- Carries the robot's type, serial number and ratings, and must stay readable for its whole life.
- Sits on a flat, painted aluminium skin, 2 mm thick, on the outside of the arm's pedestal.
- The skin has four holes of 2.5 mm, on a rectangle of 70 by 26 mm, for grooved pins with heads 4.4 mm across.
- A rubber plug of 24 mm sits in the same skin, 80 mm below the plate's centre.
- Rain, mud, scrubbing and solvents; no load.
- 10 a year, each with its own number.

Scrubbing and solvents rule out a printed label, so this is a plate of 304 stainless steel, laser-cut. The same laser can mark each number, and no tool is needed for ten different plates.

It measures 80 by 36 mm. That puts every hole 5 mm from the edges, so the pins' 4.4 mm heads lie well inside. Below, it ends 50 mm above the rubber plug. At 1.5 mm thick it stays flat between the pins, so dirt has little chance to creep behind it.

The holes are 2.9 mm for 2.5 mm pins. The 0.4 mm of play lets all four pins find their holes in the folded skin, and the heads still cover them. Corners of 2 mm radius don't snag a cleaning cloth.

The model, in FreeCAD:

```python
"""Type plate."""

import FreeCAD as App
import Part
from FreeCAD import Vector

PLATE_T = 1.5
Z = Vector(0, 0, 1)


def grid(dx, dy, centre=(0, 0)):
    return [(centre[0] + a, centre[1] + b) for a in sorted({-dx / 2, dx / 2}) for b in sorted({-dy / 2, dy / 2})]


def block(x0, x1, y0, y1, z0, z1, r):
    """A box with its upright edges rounded to r."""
    box = Part.makeBox(x1 - x0, y1 - y0, z1 - z0, Vector(x0, y0, z0))
    upright = [e for e in box.Edges if e.BoundBox.ZLength > (z1 - z0) / 2]
    return box.makeFillet(r, upright)


RIVET_PITCH = (70, 26)
RIVET_D = 2.5

plate = block(-40, 40, -18, 18, 0, PLATE_T, 2)
holes = [Part.makeCylinder((RIVET_D + 0.4) / 2, PLATE_T, Vector(x, y, 0), Z) for x, y in grid(*RIVET_PITCH)]
plate = plate.cut(holes)

result = plate
Part.show(result)
```
